Each side of an air shower's doorway needs an upright strip for the door's seal to close on. The doorway is 910 mm wide between its jambs, and 800 must stay clear.

Measure depth from the booth's outer face. The shut door fills the first 40. A self-adhesive sponge seal with a foot 9 wide sits on the strip and is pressed to 5, so the strip's face lies at 45. The jamb ends at 80 in a bend with an outside radius of 4.5. Floor and ceiling are at 45 and 2015 above the room's floor. A cross bar 879 long fits between the two strips under the ceiling.

The door comes to rest on its lock magnet, so the seal's 2 N a metre, about 4 N in all, is the only steady load. People and their bags will knock the strip. It is wiped every day with detergent or alcohol, and must not shed anything. Two doorways a booth, 300 booths: 1200 a year.

This is a straight strip of constant section under almost no load, so it can be bought as tube and sawn: 30 x 15 x 1.5 in stainless 304. A solid bar of that size would weigh 7.0 kg, and the tube weighs 1.9 kg. The closed section also resists knocks, and its rounded corners are easy to wipe. It is welded to the jamb and passivated, with no paint to chip.

The 15 side faces the door and takes the seal's 9 foot. Two strips leave 910 - 2 x 15 = 880 clear, well over the 800 asked for, and let the 879 cross bar in with 0.5 at each end.

The 30 side lies on the jamb. It runs from 45 to 75 deep and so ends 5 before the jamb's edge, just short of the bend, where it would lose contact.

The length is 1970, cut square, to reach from floor to ceiling.

CAD program (CadQuery, mm):

```python
"""Door stop. It stands on z = 0, the booth's floor, 45 above the room's. Depth runs along y, and y = 0 lies 60 from the booth's outer face."""

import cadquery as cq

HEIGHT = 2100
BASE_H = 45
ROOF_H = 85
T = 1.5
CEILING = HEIGHT - ROOF_H
WALL_H = CEILING - BASE_H
TUBE_R = 2.5
STOP_W, STOP_D = 15, 30

bore = (
    cq.Workplane("XY")
    .rect(STOP_W - 2 * T, STOP_D - 2 * T)
    .extrude(WALL_H)
    .edges("|Z")
    .fillet(TUBE_R - T)
)

result = (
    cq.Workplane("XY")
    .rect(STOP_W, STOP_D)
    .extrude(WALL_H)
    .edges("|Z")
    .fillet(TUBE_R)
    .cut(bore)
)
```
